In a hand-cranked music box, this wheel takes the drive from a worm and turns the tune drum. Thirty crank turns make one drum turn. If someone cranks backward it must slip, with no more than about 3 N mm of drag, so that the comb survives.

The worm is single-start, right-hand, module 0.5, 20 degrees, 5 mm pitch diameter. Its axis crosses 10.1 mm from the drum's axis, 2.8 mm behind the wheel's front face.

The wheel sits on the drum's 2.92 mm steel axle, in a gap of 4.5 mm between the drum's end and a frame lug. The drum's end is an open socket, 11.6 mm across narrowing to 11.4, and 12 mm deep. At its bottom are six saw teeth, evenly spaced, 1.5 mm high, reaching in to 5.05 mm radius, with at least 31 degrees clear between one and the next. The axle thickens to 3.4 mm there.

Forward load: about 9 N mm. Light grease, indoors, 100,000 a year.

The wheel has to run on a steel axle and also flex, which suits acetal, and moulding lets one piece do both jobs.

Thirty teeth of module 0.5 give the ratio and a 15 mm pitch circle. They are straight, so the mould opens simply, and 0.65 mm thick at the pitch line instead of the nominal 0.79 mm, to clear the worm's slant. The face is 4 mm wide, cored from behind to a 1.6 mm web. A hub stands 0.4 mm proud and meets the lug. The bore is reamed to 3 mm.

Two pawls, 1 mm thick and 11.7 mm long, reach into the socket. At their tips they overlap the saw teeth by about 0.45 mm. Backward, they bend inward by that much, which strains their roots by less than 1 percent. I estimate 2 N mm of drag, to be tested. Half a degree of draft lets them leave the mould.

The model, in FreeCAD:

```python
"""Drum gear."""

from math import acos, asin, atan2, cos, pi, radians, sin, tan
import FreeCAD as App
import Part
from FreeCAD import Vector

MODULE, GEAR_TEETH, PRESSURE_ANGLE = 0.5, 30, 20
WORM_DEPTH = 2.25 * MODULE
GEAR_R = MODULE * GEAR_TEETH / 2
GEAR_TIP_R, GEAR_ROOT_R = GEAR_R + MODULE, GEAR_R + MODULE - WORM_DEPTH
GEAR_TOOTH = 0.65
GEAR_FACE = 4
GEAR_FILLET = 0.15
GEAR_WEB = 1.6
HUB_D, HUB_L, RIM_BORE = 5.4, 0.4, 11
PAWLS, PAWL_R, PAWL_T, PAWL_L, PAWL_ARC = 2, 5.6, 1, 11.7, 28
FINE_DRAFT = 0.5
AXLE_HOLE = 3


def polar(radius, angle, z=0):
    return Vector(radius * cos(angle), radius * sin(angle), z)


def flank(side, turn):
    """Root, pitch and tip points on an involute flank of the gear tooth that lies at angle turn."""
    pressure, points = radians(PRESSURE_ANGLE), []
    for radius in (GEAR_ROOT_R, GEAR_R, GEAR_TIP_R):
        here = acos(min(1, GEAR_R * cos(pressure) / radius))
        half = GEAR_TOOTH / 2 / GEAR_R + tan(pressure) - pressure - tan(here) + here
        points.append(polar(radius, turn + side * half))
    return points


def root_fillet(side, turn):
    """Start, middle and end of the fillet that leads from the root circle to a flank."""
    circle = Part.Circle(*flank(side, turn))
    center, reach = circle.Center, circle.Radius + GEAR_FILLET
    orbit, distance = GEAR_ROOT_R + GEAR_FILLET, center.Length
    swing = acos((orbit**2 + distance**2 - reach**2) / (2 * orbit * distance))
    angle = atan2(center.y, center.x) + side * swing
    fillet_center = polar(orbit, angle)
    start = polar(GEAR_ROOT_R, angle)
    end = center + (fillet_center - center) * (circle.Radius / reach)
    inward = (start + end) * 0.5 - fillet_center
    middle = fillet_center + inward * (GEAR_FILLET / inward.Length)
    return start, middle, end


def pawl_outline(z, inset):
    """Ring sector at height z, with all its sides moved in by inset."""
    outer, inner = PAWL_R - inset, PAWL_R - PAWL_T + inset
    outer_half = radians(PAWL_ARC / 2) - asin(inset / outer)
    inner_half = radians(PAWL_ARC / 2) - asin(inset / inner)
    a, b = polar(outer, -outer_half, z), polar(outer, outer_half, z)
    c, d = polar(inner, inner_half, z), polar(inner, -inner_half, z)
    return Part.Wire(
        [
            Part.Arc(a, Vector(outer, 0, z), b).toShape(),
            Part.LineSegment(b, c).toShape(),
            Part.Arc(c, Vector(inner, 0, z), d).toShape(),
            Part.LineSegment(d, a).toShape(),
        ]
    )


pitch = 2 * pi / GEAR_TEETH
outline = []
for tooth in range(GEAR_TEETH):
    turn = tooth * pitch
    left, right = flank(1, turn), flank(-1, turn)
    left_foot, right_foot = root_fillet(1, turn), root_fillet(-1, turn)
    next_foot = root_fillet(-1, turn + pitch)
    outline += [
        Part.Arc(*right_foot).toShape(),
        Part.Arc(right_foot[2], right[1], right[2]).toShape(),
        Part.LineSegment(right[2], left[2]).toShape(),
        Part.Arc(left[2], left[1], left_foot[2]).toShape(),
        Part.Arc(left_foot[2], left_foot[1], left_foot[0]).toShape(),
        Part.Arc(left_foot[0], polar(GEAR_ROOT_R, turn + pitch / 2), next_foot[0]).toShape(),
    ]
gear = Part.Face(Part.Wire(outline)).extrude(Vector(0, 0, GEAR_FACE))

# Cored from behind, between hub and rim
web = Vector(0, 0, GEAR_WEB)
core = Part.makeCylinder(RIM_BORE / 2, GEAR_FACE, web)
hub = Part.makeCylinder(HUB_D / 2, GEAR_FACE + HUB_L - GEAR_WEB, web)
gear = gear.cut(core).fuse(hub).removeSplitter()
corners = [
    edge
    for edge in gear.Edges
    if isinstance(edge.Curve, Part.Circle) and abs(edge.CenterOfMass.z - GEAR_WEB) < 1e-4
]
gear = gear.makeFillet(GEAR_WEB / 3, corners)
gear = gear.cut(Part.makeCylinder(AXLE_HOLE / 2, GEAR_FACE + 2 * HUB_L + 1, Vector(0, 0, -HUB_L)))

# The pawls are springy fingers that reach into the shell
pawl = Part.makeLoft(
    [pawl_outline(0, 0), pawl_outline(-PAWL_L, PAWL_L * tan(radians(FINE_DRAFT)))], True
)
for i in range(PAWLS):
    gear = gear.fuse(pawl.rotated(Vector(0, 0, 0), Vector(0, 0, 1), i * 360 / PAWLS))

result = gear
Part.show(result)
```
